The middle body of a 70 mm square servo motor joins its two ends and holds the stator against 1.52 N m; 6,000 are needed a year. The motor is rated IP50: it keeps out harmful dust, but must not be hosed down. Measured from the front joint face, the stator is 59.9 mm across and lies from 16.7 to 42.2 mm, with a notch underneath for a 2 mm key at 29.45 mm; the rear joint face is at 57.5 mm. The front flange has a 57.97 × 4.5 mm spigot with an O-ring, four M3 screws on a 69.5 mm circle at 30° and every 90° on (all angles counter-clockwise from the right, seen from the rear), reaching 6.5 mm in, and a 2 mm dowel 32.5 mm to the right; the rear section has a 59.97 × 4.5 mm spigot with an O-ring, four M3 screws on a 66 mm circle at 45°, reaching 5.8 mm in, and a like dowel opposite, while four M5 screws on a 75 mm circle at 45° must be fitted from behind the flange.

One section runs the whole length, so I saw the body from 6063-T6 extrusion, 70 mm square with R7 corners and two shallow grooves in each of the left and right sides. Both bores are turned in one chucking, which keeps the two spigots in line. The front bore is 58 mm and the rear one 60 mm; the 1 mm step at 16.7 mm is the stator's stop.

The M5 screws need the corners. Four scoops of 9 mm radius run 41 mm back, leaving 0.8 mm beside an 8.5 mm screw head and 2.4 mm of wall to the stator bore. They end before the rear screw threads begin. The front threads can't share the corners, which is why they sit at 30°.

A 6 mm long pin through the 5 mm wall stands 1 mm into the bore as the key. If the stator's bond failed, it would carry 1.52 N m / 30 mm = 51 N, or 16 MPa in shear.

The part in build123d (millimetres):

```python
"""Housing. z runs from the front joint face to the rear; y points up as the motor lies."""

import math
from functools import cache
from build123d import *

SQUARE, CORNER_R = 70, 7
FLANGE_T = 9
HOUSING_L = 57.5
CAST_R = 1
LEAD_IN = 0.5  # width of the chamfer at each bore's mouth; it is twice as long
PITCH = {2.5: 0.45, 3: 0.5, 4: 0.7}
DRILL_POINT = 140
DOWEL_D = 2
DOWEL_IN = 5
DOWEL_OFF = 32.5
FLANGE_SCREW_PCD = 69.5
FLANGE_SCREW_TURN = 30
SCOOP_R, SCOOP_OFF, SCOOP_L, SCOOP_BLEND = 9, 29.3, 41, 1
GROOVE_IN, GROOVE_FLOOR, GROOVE_OUT, GROOVE_DEEP = 8.2, (11.7, 12.7), 14.7, 2.8
FRONT_BORE, STATOR_BORE = 58, 60
BODY_SCREW_PCD, HOUSING_THREAD, BODY_THREAD = 66, 7.5, 8
KEY_L = 6
SHEETS = 51
SHEET_T = 0.5
STACK_AT = 25.7
STACK_L = SHEETS * SHEET_T
STACK_MID = STACK_AT + STACK_L / 2


def polar(radius, degrees):
    return radius * math.cos(math.radians(degrees)), radius * math.sin(math.radians(degrees))


def lean(length, degrees):
    return length * math.tan(math.radians(degrees))


def bolt_circle(pcd, first, count=4):
    return [polar(pcd / 2, first + k * 360 / count) for k in range(count)]


FLANGE_SCREWS = bolt_circle(FLANGE_SCREW_PCD, FLANGE_SCREW_TURN)
BODY_SCREWS = bolt_circle(BODY_SCREW_PCD, 45)
FRONT_DOWEL, REAR_DOWEL = (DOWEL_OFF, 0), (-DOWEL_OFF, 0)
KEY_PLACE = Location((0, -SQUARE / 2, STACK_MID - FLANGE_T), (-90, 0, 0))  # in the housing
DOWEL_HOLE = DOWEL_IN + 1
UP = (Align.CENTER, Align.CENTER, Align.MIN)


def turned(outline, rounded=(), radius=CAST_R):
    """A body of revolution about z from its (radius, z) corners; those listed in rounded get a fillet."""
    with BuildPart() as body:
        with BuildSketch(Plane.XZ) as section:
            with BuildLine():
                Polyline(*outline, close=True)
            make_face()
            if rounded:
                fillet([section.vertices().sort_by_distance((*outline[k], 0))[0] for k in rounded], radius)
        revolve(axis=Axis.Z)
    return body.part


def drill_point(d):
    return lean(d / 2, 90 - DRILL_POINT / 2)


def drilled(d, depth):
    """A blind hole down from z = 0."""
    return turned([(0, 0), (d / 2, 0), (d / 2, -depth), (0, -depth - drill_point(d))])


def tap_drill_depth(d, thread):
    return thread + 2 * PITCH[d]


def tapped(d, thread):
    """A blind tapped hole down from z = 0."""
    core, depth = d - PITCH[d], tap_drill_depth(d, thread)
    return turned([(0, 0), (d / 2, 0), (d / 2, -thread), (core / 2, -thread), (core / 2, -depth), (0, -depth - drill_point(core))])


def from_front(points, z=0):
    return Locations(*[Location((x, y, z), (180, 0, 0)) for x, y in points])


def from_rear(points, z):
    return Locations(*[(x, y, z) for x, y in points])


def housing_outline():
    """Corners of the section; a third number is the corner's radius."""
    half, floor = SQUARE / 2, SQUARE / 2 - GROOVE_DEEP
    groove = [(half, GROOVE_IN), (floor, GROOVE_FLOOR[0]), (floor, GROOVE_FLOOR[1]), (half, GROOVE_OUT)]
    side = [(half, -half, CORNER_R), *[(x, -y, 0.5) for x, y in groove[::-1]], *[(x, y, 0.5) for x, y in groove], (half, half, CORNER_R)]
    return side + [(-x, -y, r) for x, y, r in side]


def housing_bore_outline():
    front, rear, shoulder = FRONT_BORE / 2, STATOR_BORE / 2, STACK_AT - FLANGE_T
    return [(front + LEAD_IN, 0), (front, 2 * LEAD_IN), (front, shoulder), (rear, shoulder), (rear, HOUSING_L - 2 * LEAD_IN), (rear + LEAD_IN, HOUSING_L)]


@cache
def housing_section():
    corners = housing_outline()
    with BuildSketch() as section:
        with BuildLine():
            Polyline(*[corner[:2] for corner in corners], close=True)
        make_face()
        for radius in {corner[2] for corner in corners}:
            fillet([section.vertices().sort_by_distance((x, y, 0))[0] for x, y, r in corners if r == radius], radius)
    return section.sketch


with BuildPart() as housing:
    extrude(housing_section(), amount=HOUSING_L, dir=(0, 0, 1))
    add(turned([(0, 0), *housing_bore_outline(), (0, HOUSING_L)]), mode=Mode.SUBTRACT)
    with GridLocations(2 * SCOOP_OFF, 2 * SCOOP_OFF, 2, 2):
        add(turned([(0, 0), (SCOOP_R, 0), (SCOOP_R, SCOOP_L), (0, SCOOP_L)], (2,), SCOOP_BLEND), mode=Mode.SUBTRACT)
    with Locations(KEY_PLACE):
        Cylinder(DOWEL_D / 2, KEY_L, align=UP, mode=Mode.SUBTRACT)
    with from_front(FLANGE_SCREWS):
        add(tapped(3, HOUSING_THREAD), mode=Mode.SUBTRACT)
    with from_rear(BODY_SCREWS, HOUSING_L):
        add(tapped(3, BODY_THREAD), mode=Mode.SUBTRACT)
    for end in (from_front([FRONT_DOWEL]), from_rear([REAR_DOWEL], HOUSING_L)):
        with end:
            add(drilled(DOWEL_D, DOWEL_HOLE), mode=Mode.SUBTRACT)

result = housing.part
```
